Two joints in the hand lever of a hydraulic bench press need a pin, and one design should serve both. The lever's iron fork is 28 mm wide outside. Measured from one outer face, its cheeks run from 0 to 6 mm and from 22 to 28 mm, with reamed 10 mm holes in line.

At the pivot, the pin passes through a lug between 7 and 21 mm, also with a 10 mm hole. At the drive joint it passes through the plunger's head, between 7.5 and 20.5 mm, in a slot 10.2 mm wide. There it slides about 3 mm up and down as the lever swings through 54°.

The drive joint's pin takes 8 kN, 23.2 mm from the pivot's axis, when the user leans on the handle at its inner stop. The pivot is the harder case: at the outer stop the fork rests on the lug's nose, on a face centred 9.4 mm from the pivot's axis, and the same push puts about 20 kN across the pin. Pins must stay in by themselves, yet come out with hand tools when the plunger's seal is changed. They get a drop of oil now and then, in damp air. Quantity: 4,000 a year.

Bending sets the material. At the drive joint each cheek carries 4 kN at 11 mm from the middle, and the plunger's head spreads the load over 13 mm. The moment is 4,000 x (11 - 3.25) = 31,000 Nmm, which puts 327 MPa into a 9.88 mm pin. Tempered 42CrMo4 yields at 650 MPa, which is enough there.

It is not enough at the pivot. Each cheek carries 10 kN and the lug is 14 mm wide, so the moment is 10,000 x (11 - 3.5) = 75,000 Nmm, or 792 MPa. The pins must therefore be tempered to a yield of at least 900 MPa, which 42CrMo4 reaches at this size.

The pin is turned from bar, then hardened right through, for the pivot's load and because it rubs in the plunger's slot at every stroke. It is not ground: 0.12 mm of clearance in the 10 mm holes takes up slight distortion from hardening. Blackening holds the oil film that protects it.

A 13 mm head, 2 mm thick, stops it on one side. On the other, an E-clip sits in an 8 mm groove that starts 29.5 mm from the head, 1.5 mm beyond the fork. The pin is free to turn, and it draws out once the clip is off. The groove lies outside the fork, so it takes no bending.

CAD program (CadQuery, mm):

```python
"""Lever pin."""

import cadquery as cq

PLAY = 0.06
SOCKET_W = 28
LEVER_PIN_D, LEVER_PIN_L, LEVER_PIN_HEAD, LEVER_PIN_HEAD_T = 10, 33, 13, 2
E_CLIP_GROOVE = 8
E_CLIP_SLOT = 1.05
E_CLIP_AT = SOCKET_W + 1.5


def turned(*points):
    """A solid of revolution about z from (diameter, z) points."""
    outline = [(0, points[0][1]), *[(d / 2, z) for d, z in points], (0, points[-1][1])]
    return cq.Workplane("XZ").polyline(outline).close().revolve(360, (0, 0, 0), (0, 1, 0))


def ring(outside, inside, height, z=0):
    return cq.Workplane("XY", origin=(0, 0, z)).circle(outside / 2).circle(inside / 2).extrude(height)


shank = LEVER_PIN_D - 2 * PLAY  # hardened and not ground
pin = turned(
    (LEVER_PIN_HEAD - 1, -LEVER_PIN_HEAD_T), (LEVER_PIN_HEAD, 0.5 - LEVER_PIN_HEAD_T), (LEVER_PIN_HEAD, 0),
    (shank, 0), (shank, LEVER_PIN_L - 1), (shank - 1, LEVER_PIN_L),
).cut(ring(LEVER_PIN_D, E_CLIP_GROOVE, E_CLIP_SLOT, E_CLIP_AT))

result = pin
```
